This is the rear half of a hand-held teaching pendant for a benchtop machine. Datum: middle of the lower end, at the outer back face; x right, y up, z forward.

- Front shell: meets it at z 14. Outline 220 mm long, 84 mm wide up to y 125 and 112 mm from y 135. Screw posts at x ±49.5, y 146 and 210, and x 0, y 6, for 2.9 x 9.5 mm tapping screws.
- Key board: underside z 20.9; screw holes at x ±16, y 14 and 134. Key presses need support at x ±31, y 51 and 97.
- Display: rear face z 21.5. Foam pads, 6 mm across and 3 mm thick, press on it at x ±38, y 147 and 201, squeezed to 2 mm.
- Cord bush: 11.2 mm hole at x 27, y 158.
- Wall peg: 5 mm neck, 6.5 mm long; 9 mm head, 2 mm thick. Hung position y 225; release 6.5 mm lower.
- Pendant: 0.4 kg, may be dropped. 200 yearly.

Posts of three heights, a keyhole and a pocket would make a costly mould for 200 shells a year. Printed in PA12 powder they need no tool, and the nylon is tough enough for a hand-held case.

The wall is 2.5 mm, with the outer edge rounded to 3 mm for the hand. Screw posts are 9 mm across; their heads sink 11 mm, which leaves 3 mm to clamp and lets short screws reach the front shell.

Four 7 mm posts take the board's screws, and four slim ones prop the board's edges beside the keys, so it flexes less. The display posts end at z 19.5, which squeezes the foam by a third: it holds the glass without a hard spot.

The peg enters a 10.5 mm hole and rides in a 5.5 mm slot. A small eye carries the slot above the case's top edge, and a walled pocket behind it keeps the peg's head away from the electronics.

CAD program (CadQuery, mm):

```python
"""Pendant back."""

import cadquery as cq


def grid(xs, ys):
    return [(x, y) for x in xs for y in ys]


def pair(half, about=0):
    return (about - half, about + half)


PENDANT_L, PENDANT_HEAD_W, PENDANT_GRIP_W, PENDANT_WAIST = 220, 112, 84, (125, 135)
PENDANT_T, PENDANT_WALL = 28, 2.5
SCREEN_Y = 174
DISPLAY_SIZE = (90, 66, 4)
DISPLAY_POSTS, DISPLAY_PAD, DISPLAY_GAP = grid(pair(38), pair(27, SCREEN_Y)), (6, 3), 2  # a foam pad on each post is squeezed by a third
DISPLAY_POST_Z = PENDANT_T - PENDANT_WALL - DISPLAY_SIZE[2] - DISPLAY_GAP
KEYS_Y = 74
CORD_AT, CORD_HOLE = (27, 158), 11.2  # passes the cord's plug
KEY_BOARD_Z = 20.9
KEY_BOARD_HOLES = grid(pair(16), pair(60, KEYS_Y))
KEY_BOARD_POSTS = grid(pair(31), (KEYS_Y - 23, KEYS_Y + 23))
CASE_SCREWS = grid(pair(49.5), (146, 210)) + [(0, 6)]
EYE_Y = 225
EYE_D = 5.5
KEYHOLE_Y, KEYHOLE_D, KEYHOLE_RECESS = 218.5, 10.5, (14, 211, 11)  # width, lower end, depth


def block(xs, ys, zs):
    return (
        cq.Workplane("XY", origin=(sum(xs) / 2, sum(ys) / 2, zs[0]))
        .rect(xs[1] - xs[0], ys[1] - ys[0])
        .extrude(zs[1] - zs[0])
    )


def disc(d, zs, spots):
    return (
        cq.Workplane("XY", origin=(0, 0, zs[0]))
        .pushPoints(spots)
        .circle(d / 2)
        .extrude(zs[1] - zs[0])
    )


def pendant_body(inset, z, height):
    """The pendant's outline, extruded; a point's third number rounds its corner."""
    grip, head, (low, high) = PENDANT_GRIP_W / 2 - inset, PENDANT_HEAD_W / 2 - inset, PENDANT_WAIST
    half = [
        (grip, inset, 17 - inset),
        (grip, low + inset / 2, 8 + inset),
        (head, high + inset / 2, 8 - inset),
        (head, PENDANT_L - inset, 10 - inset),
    ]
    points = [(x, y) for x, y, _ in half] + [(-x, y) for x, y, _ in reversed(half)]
    body = cq.Workplane("XY", origin=(0, 0, z)).polyline(points).close().extrude(height)
    for _, y, radius in half:
        body = body.edges("|Z").filter(lambda e: abs(e.Center().y - y) < 0.1).fillet(radius)
    return body


CASE_LAND = PENDANT_T / 2 - 3

joint, (width, low, depth) = PENDANT_T / 2, KEYHOLE_RECESS

case = (
    pendant_body(0, 0, joint)
    .faces("<Z").edges().fillet(3)
    .cut(pendant_body(PENDANT_WALL, PENDANT_WALL, joint))
    .union(disc(9, (PENDANT_WALL, joint), CASE_SCREWS))
    .union(disc(7, (PENDANT_WALL, KEY_BOARD_Z), KEY_BOARD_HOLES))
    .union(disc(4, (PENDANT_WALL, KEY_BOARD_Z), KEY_BOARD_POSTS))
    .union(disc(DISPLAY_PAD[0], (PENDANT_WALL, DISPLAY_POST_Z), DISPLAY_POSTS))
    .union(block(pair(width / 2 + PENDANT_WALL), (low - PENDANT_WALL, PENDANT_L - 1), (PENDANT_WALL, joint)))
    .cut(block(pair(width / 2), (low, PENDANT_L), (PENDANT_WALL, depth)))  # room for the peg's head
)

# hanging eye, with a keyhole
eye = block(pair(8), (PENDANT_L - 4, EYE_Y + 5.5), (0, PENDANT_WALL)).edges("|Z and >Y").fillet(7)
slot = (
    cq.Workplane("XY", origin=(0, (KEYHOLE_Y + EYE_Y) / 2, 0))
    .slot2D(EYE_Y - KEYHOLE_Y + EYE_D, EYE_D, 90)
    .extrude(PENDANT_WALL)
)
case = (
    case.union(eye)
    .cut(slot)
    .cut(disc(KEYHOLE_D, (0, PENDANT_WALL), [(0, KEYHOLE_Y)]))
    .cut(disc(CORD_HOLE, (0, PENDANT_WALL), [CORD_AT]))
)

case = (
    case.cut(disc(2.3, (KEY_BOARD_Z - 10, KEY_BOARD_Z), KEY_BOARD_HOLES))
    .cut(disc(3.2, (0, joint), CASE_SCREWS))
    .cut(disc(6.2, (0, CASE_LAND), CASE_SCREWS))
)

result = case
```
